Laboratory equipment stands on this panel, the floor of a two-person glove box filled with nitrogen or argon.

- Datum: the panel's centre, at mid-height of the frame grooves. The bench is 10 mm below, the frame's underside 5 mm below.
- End grooves: bottoms 1705 mm apart, 21 mm deep. Side grooves: bottoms 550 mm apart, 12 mm deep. All are 7 mm wide, with a rubber lining for a 4 mm edge. The lining's base takes 1 mm at each end.
- At mid-length each side groove has a slot in its bottom, 23 mm long and 5 mm high with round ends, through a 1.5 mm wall. It can hold the panel lengthwise.
- Load: 80 kg spread, or 785 N. The frame should not carry it. Catalogue rubber pads are available, 10 mm high and tapering from 20 mm at the top.
- Solvents may be spilled; wiped with soap and water.
- -20 to +70 °C, without leaving the grooves.
- 100 a year.

HDPE withstands spilled solvents that would craze acrylic, but it grows a lot. Half of the 1687 mm length grows 844 × 50 × 1.8×10⁻⁴ = 7.6 mm at 70 °C, and the end grooves leave 8 mm. At -20 °C it shrinks 6.1 mm, and about 6 of the 12 mm held remain. A 20 mm key on each long side enters the frame's slot, so both ends move equally.

The panel is routed from sheet. It is 6 mm thick, with edges cut to 4 mm from below for the grooves. The thick part stops 9 mm short of the end lips and 4 mm short of the side lips, so it can grow too.

Twenty-four pads stand on the bench in three rows, one in the middle and one 200 mm to either side, each of eight pads 215 mm apart: 785 / 24 = 33 N each at most on average. Two rows only 180 mm apart would not keep the load off the frame. The panel's sides, 181 mm beyond them, would lean on the lips of the side grooves, and over three such nearly equal spans the two outer supports carry 2 × 0.4 / 3 = 27% of a spread load, or about 210 N. With three rows the sides are 71 mm beyond the pads. Over spans of 71, 200, 200 and 71 mm, a continuous beam on firm supports leaves each side the load of under 1 mm of the 542 mm width. The ends, 91 mm beyond the last pads, take about 2% between them, and the lips get a little more as the rubber pads give. In all, under a tenth of the load is left on the frame. Glue does not hold on polyethylene, so the pads snap into dovetailed seats 4 mm deep, 19 mm wide inside and 17.9 mm at the mouth.

The keys have R3.5 at their roots, which a router can cut.

The part in build123d (millimetres):

```python
"""Floor."""

from build123d import *

WIDTH = 1745
DEPTH = 590
FOOT_D = 20
FOOT_H = 5
PAD_H, PAD_PITCH, PAD_COUNT, PAD_ROWS, PAD_UNDERCUT = 10, 215, 8, (-200, 0, 200), 8  # so spaced, the sides hardly lean on the frame
CORE = 20
LIP = 12
WALL, GROOVE = 1.5, 7
PANE_MID = WALL + GROOVE / 2
RAIL_L = WIDTH - 2 * CORE
FLOOR_T = 6
TONGUE = 4
PANE_PLAY = 4  # room in the grooves to grow up to 70 C
FLOOR_LIP = 21
FLOOR_PLAY = 9
KEY_W = 20
KEY_DEEP = 8
KEY_R = 3.5
Z = Vector(0, 0, 1)


def bay(width, height):
    return [(-width / 2, -height / 2), (width / 2, -height / 2), (width / 2, height / 2), (-width / 2, height / 2)]


PADS = [((k - (PAD_COUNT - 1) / 2) * PAD_PITCH, y) for y in PAD_ROWS for k in range(PAD_COUNT)]
PAD_SEAT, PAD_SEAT_D = PAD_H - FOOT_H - PANE_MID, FOOT_D - 1
FLOOR_L, FLOOR_W = RAIL_L - 2 * FLOOR_PLAY, DEPTH - 2 * CORE - 2 * PANE_PLAY
FLOOR_FIELD = bay(FLOOR_L - 2 * FLOOR_LIP, FLOOR_W - 2 * LIP)


def within(outline, inset):
    with BuildSketch() as sketch:
        Polygon(*outline, align=None)
        if inset:
            offset(amount=-inset, kind=Kind.INTERSECTION)
    return sketch.sketch


def floor_outline(length):
    with BuildSketch() as sketch:
        Rectangle(length, FLOOR_W)
        Rectangle(KEY_W, FLOOR_W + 2 * (PANE_PLAY + KEY_DEEP))
        fillet(vertices().sort_by_distance((0, 0, 0))[:8], KEY_R)
    return sketch.sketch


with BuildPart() as part:
    extrude(floor_outline(FLOOR_L), TONGUE / 2, both=True)
    extrude(within(FLOOR_FIELD, 0), FLOOR_T - TONGUE / 2, -Z)
    with BuildSketch(Plane.XY.offset(PAD_SEAT)):  # dovetailed seats for the pads that bear on the bench
        with Locations(*PADS):
            Circle(PAD_SEAT_D / 2)
    extrude(amount=-FLOOR_T, taper=PAD_UNDERCUT, mode=Mode.SUBTRACT)

result = part.part
```
